- Keeps spray from creeping under the rim of a drone's plastic hub cover. The space inside breathes elsewhere, so there is no pressure to hold.
- Below: a flat painted plate. Above: the cover's rim, 2.5 mm over the plate once its four screws are in. At six notches in the rim, each 75.5 mm wide, an arm's fairing lies 2.7 mm over the plate instead. Four slots, 6 mm wide and open at the rim, drop over the screws; a bracket stands behind each.
- The rim's outline is a polygon through (126, 303), (200, 260), (294, 70) and (324, 46) from the hub's centre, mirrored in both axes, with 6 mm corners. The rim steps out as a lip and covers a band from 1.1 mm inside this line to 1 mm outside it; above the lip, the inside of the wall lies 2.1 mm inside the line.
- The plate's edge lies 2.5 mm outside the line, and further out at two ears; apart from the fairings, nothing stands within 20 mm beyond it.
- The cover comes off for service and goes back on the same seal.
- Outdoor sun and rain. 60 a year.

The seal only has to stop spray, so a light squeeze will do, and a thin cover on four screws couldn't press hard anyway. A 3 mm sheet in the 2.5 mm gap is squeezed by 0.5 mm, a sixth of its thickness, and under the fairings by 0.3 mm. EPDM stands sun, rain and repeated closing, but it must be soft closed-cell sponge, not solid rubber. Solid EPDM of 60 Shore A, with a modulus of 3.6 MPa, would push back with 0.6 MPa. On a rim 2.1 mm wide and 1.6 m long without its notches that is 2 kN, and only the grip of the four screws holds the cover down. Soft sponge pushes back with about 0.03 MPa, or 100 N in all.

At 60 a year a laser cuts the ring in one piece from flat sheet, with no die to pay for and no joint to leak.

The ring is 5 mm wide. Its inner edge follows the inside of the cover's wall above the lip, so nothing sticks further into the hub than the wall does. That leaves 1 mm to spare inside the rim and 1.9 mm outside it, which forgives a cover that sits slightly off. It overhangs the plate by 0.4 mm, where nothing is in the way. It is glued to the plate and stays there when the cover is lifted.

The part in build123d (millimetres):

```python
"""Dome gasket."""

from build123d import *

DOME_PLAN = [(126, 303), (200, 260), (294, 70), (324, 46)]  # one quarter of the rim
DOME_WALL = 2.1
DOME_CORNER = 6
GASKET_T, GASKET_W = 3, 5  # keeps spray out under the rim; the hub breathes at the arms and grommets
UP = (0, 0, 1)


def outline(points):
    """A polygon through these points, in the sketch that is being built."""
    area = sum(a[0] * b[1] - a[1] * b[0] for a, b in zip(points, [*points[1:], points[0]]))
    Polygon(*(points if area > 0 else points[::-1]), align=None)


def rim_sketch(inset, z, corner=DOME_CORNER):
    """The dome's plan, inset from its outside at the rim."""
    half = [(x, -y) for x, y in DOME_PLAN] + DOME_PLAN[::-1]
    with BuildSketch(Plane.XY.offset(z)) as plan:
        outline(half + [(-x, -y) for x, y in half])
        if inset:
            offset(amount=-inset, kind=Kind.INTERSECTION)
        if corner:
            fillet(plan.vertices(), corner)
    return plan.sketch


with BuildPart() as gasket:
    extrude(rim_sketch(DOME_WALL - GASKET_W, 0, DOME_CORNER + GASKET_W - DOME_WALL), GASKET_T, dir=UP)
    extrude(rim_sketch(DOME_WALL, 0, DOME_CORNER - DOME_WALL), GASKET_T, dir=UP, mode=Mode.SUBTRACT)

result = gasket.part
```
